A horizontal head plate sits on the top edge of a 12 mm thick upright plate and carries a motor and an air cylinder. The cylinder lifts it with 121 N, 36 mm in front of the upright's middle. This part braces the corner on the left side.

Datum: the upright's left side face, its front face and the head plate's underside.
- Upright: two M4 threads in the side face, 6 mm behind the front face, 10 and 35 mm below the head plate.
- Head plate: one M5 screw from above, 23 mm in front of the front face and 5 mm out from the side face.
- Room: 12 mm outwards, 40 mm forwards (motor nuts) and 80 mm downwards (a moving bracket).
- Nothing may stand proud of the outer face, as another module hangs alongside.
- Dry indoor use. 400 needed a year.

If the brace took the whole moment, 121 N × 36 mm = 4.4 N m, its top screw would pull with 4.4 / 0.029 = 150 N. The two side screws, 25 mm apart, would each see about 174 N from the moment and 75 N from the pull, or 190 N together. These are small loads, so stiffness and room for threads set the shape.

It is a flat piece milled from 6061-T6 and anodised. At 10 mm thick it fits the 12 mm space and leaves 2.5 mm of metal on each side of the M5 thread. Counterbores 4.5 mm deep sink the M4 heads below the outer face.

It reaches 35 mm forwards and 54 mm down. The front edge is 13 mm high, and a slope runs from there to the upright. At the M5 hole the web is still 27 mm deep, enough for 13.5 mm of thread. The slope removes metal that ties nothing together.

CAD program (build123d, mm):

```python
"""Gusset.

x = 0 is the upright's left side face, with -x outwards; z = 0 is the head plate's underside.
The front is toward -y, and the upright's front face lies at y = 71.
"""

import math
from collections import namedtuple
from build123d import *

CHAMFER = 0.3  # lead-in chamfer at the mouth of a fit; this part has none
REAM_STOCK = 0.15  # a reamed hole is drilled so much smaller
POINT = math.tan(math.radians(31))  # height of a 118 degree drill point for each mm of radius
METRIC = {3: (0.5, 3.4, 6.5, 5.5, 2.5), 4: (0.7, 4.5, 8, 7, 3), 5: (0.8, 5.5, 9.5, 8.5, 4), 6: (1, 6.6, 11, 10, 5)}
M4_SINK = 4.5
RAIL_Y = 72
BACK_LEFT = -25
BACK_T = 12
RAIL_GROOVE = 1
BACK_FRONT = RAIL_Y - RAIL_GROOVE
BACK_REAR, BACK_MID = BACK_FRONT + BACK_T, BACK_FRONT + BACK_T / 2
GUSSET_SCREWS = (-10, -35)
GUSSET_T, GUSSET_FRONT, GUSSET_NOSE, GUSSET_H = 10, 36, 13, 54
GUSSET_TOP_SCREW = (BACK_LEFT - GUSSET_T / 2, 48)
DOWN = (0, 0, -1)
LEFT = (-1, 0, 0)
RIGHT = (1, 0, 0)
Drilling = namedtuple("Drilling", "at way d depth through tap seat fit flat lead", defaults=(False, None, None, 0, False, CHAMFER))


def clear(at, way, size, depth, sink=0):
    return Drilling(at, way, METRIC[size][1], depth, True, seat=(METRIC[size][2], sink) if sink else None)


def tapped(at, way, size, depth, through=False):
    pitch = METRIC[size][0]
    return Drilling(at, way, size - pitch, depth if through else depth + 3 * pitch, through, tap=(size, depth))


def fit_diameter(hole):
    return hole.d if hole.through or hole.flat else hole.d + REAM_STOCK


def section(points, plane=Plane.XZ):
    """Half the section of a round piece, from (diameter, height) points."""
    with BuildSketch(plane) as sketch:
        with BuildLine():
            Polyline([(d / 2, z) for d, z in points], close=True)
        make_face()
    return sketch.sketch


def outline(plane, corners):
    """A polygon on a plane; a corner with a third number is rounded to that radius."""
    with BuildSketch(plane) as sketch:
        with BuildLine():
            Polyline([c[:2] for c in corners], close=True)
        make_face()
        for x, y, radius in (c for c in corners if len(c) == 3):
            fillet(sketch.vertices().sort_by_distance((x, y, 0))[0], radius)
    return sketch.sketch


def drill(holes):
    """Cuts each hole of a list into the piece that is being built."""
    for hole in holes:
        steps = [(fit_diameter(hole) + 2 * hole.lead, 0)] if hole.fit and hole.lead else []
        if hole.fit:
            steps += [(fit_diameter(hole), hole.lead), (fit_diameter(hole), hole.fit)]
        if hole.seat:
            steps += [(hole.seat[0], 0), hole.seat]
        if hole.tap:
            steps += [(hole.tap[0], hole.seat[1] if hole.seat else 0), hole.tap]
        reached = steps[-1][1] if steps else 0
        if reached < hole.depth:
            steps += [(hole.d, reached), (hole.d, hole.depth)]
        tip = hole.depth + (0 if hole.through or hole.flat else hole.d / 2 * POINT)
        mouth = Plane(hole.at, z_dir=hole.way)
        revolve(section([(0, 0), *steps, (0, tip)], Plane(hole.at, x_dir=mouth.x_dir, z_dir=-mouth.y_dir)), Axis(hole.at, hole.way), mode=Mode.SUBTRACT)


def beside(x):
    """A plane for outlines in (y, z) at that x; its normal points to the right."""
    return Plane.YZ.offset(x)


GUSSET_HOLES = [*[clear((-GUSSET_T, BACK_MID, z), RIGHT, 4, GUSSET_T, M4_SINK) for z in GUSSET_SCREWS], tapped((-GUSSET_T / 2, GUSSET_TOP_SCREW[1], 0), DOWN, 5, 13.5)]

with BuildPart() as gusset:
    extrude(outline(beside(0), [(GUSSET_FRONT, 0), (GUSSET_FRONT, -GUSSET_NOSE), (BACK_FRONT, -GUSSET_H), (BACK_REAR, -GUSSET_H), (BACK_REAR, 0)]), GUSSET_T, LEFT)
    drill(GUSSET_HOLES)

result = gusset.part
```
